We need the core of a pocket tool's handle. It keeps two metal side plates apart, and that distance sets the spacing of two cutting edges.

The plates are glued on in a jig that holds their inner faces 22.0 mm apart. Datum is the front lower corner, x toward the butt, y up from the back. The plates' outline runs (0, 0), (95.2, 0), (94, 15.5), (0, 13), with 0.5 mm corners, and the core is to finish flush with it.

Three pins cross the handle: 3.45 mm at (5.5, 8), 2.46 mm at (40, 2.8) and 1.96 mm at (87.5, 5). The plates locate them; the core only lets them through. The hand's load is up to 150 N.

The tool lives in rain and dry sheds. The spacing may drift 0.2 mm at most between them. The core should be light and pleasant to hold. 2,000 a year.

The core has to hold a width, weigh little and let three pins pass. I take acacia, with the grain along the handle. At about 0.7 g/cm³ it weighs some 20 g, where aluminium would weigh nearly 80 g.

Wood moves with moisture, so the board is flat-sawn, which puts the smaller, radial movement across the width. Over four points of moisture it moves about 22 × 4 × 0.0015 = 0.13 mm, inside the 0.2 mm allowed.

The width is 21.8 mm. That leaves 0.1 mm a side for epoxy, which takes up planing error while the jig sets the true distance.

The outline follows the plates and is routed from the planed board. The holes are 3.6, 2.6 and 2.1 mm, over 0.1 mm larger than the pins, so that swelling wood does not grip or shift them. The smallest is ten diameters deep, so all are drilled from both faces in a jig. The wood is oiled except on the glue faces.

The part in FreeCAD (millimetres):

```python
"""Block."""

import FreeCAD as App
import Part
from FreeCAD import Vector

LENGTH, FRONT_DEPTH, BUTT_DEPTH, BUTT_RAKE, CORNER_R = 94, 13, 15.5, 1.2, 0.5
BLOCK_W = 21.8
PIVOT = (5.5, 8)
REAR = (87.5, 5)
PIVOT_HOLE = 3.5
PIN_HOLE = 2.5
REAR_HOLE = 2
CENTRE = (40, 2.8)  # the 2.46 mm pin
WOOD_PLAY = 0.1  # added to the plates' hole sizes, so that swelling wood does not grip the pins
SIDE_VIEW = [(0, 0), (LENGTH + BUTT_RAKE, 0), (LENGTH, BUTT_DEPTH), (0, FRONT_DEPTH)]
LINER_HOLES = [(PIVOT, PIVOT_HOLE), (REAR, REAR_HOLE), (CENTRE, PIN_HOLE)]
BLOCK_HOLES = [(at, d + WOOD_PLAY) for at, d in LINER_HOLES]

points = [Vector(x, y, -BLOCK_W / 2) for x, y in SIDE_VIEW]
outline = Part.makePolygon(points + points[:1])
plate = Part.Face(outline).extrude(Vector(0, 0, BLOCK_W))
corners = [e for e in plate.Edges if e.BoundBox.ZLength > BLOCK_W / 2]
plate = plate.makeFillet(CORNER_R, corners)
for (x, y), d in BLOCK_HOLES:
    plate = plate.cut(Part.makeCylinder(d / 2, BLOCK_W + 2, Vector(x, y, -BLOCK_W / 2 - 1)))

result = plate
Part.show(result)
```
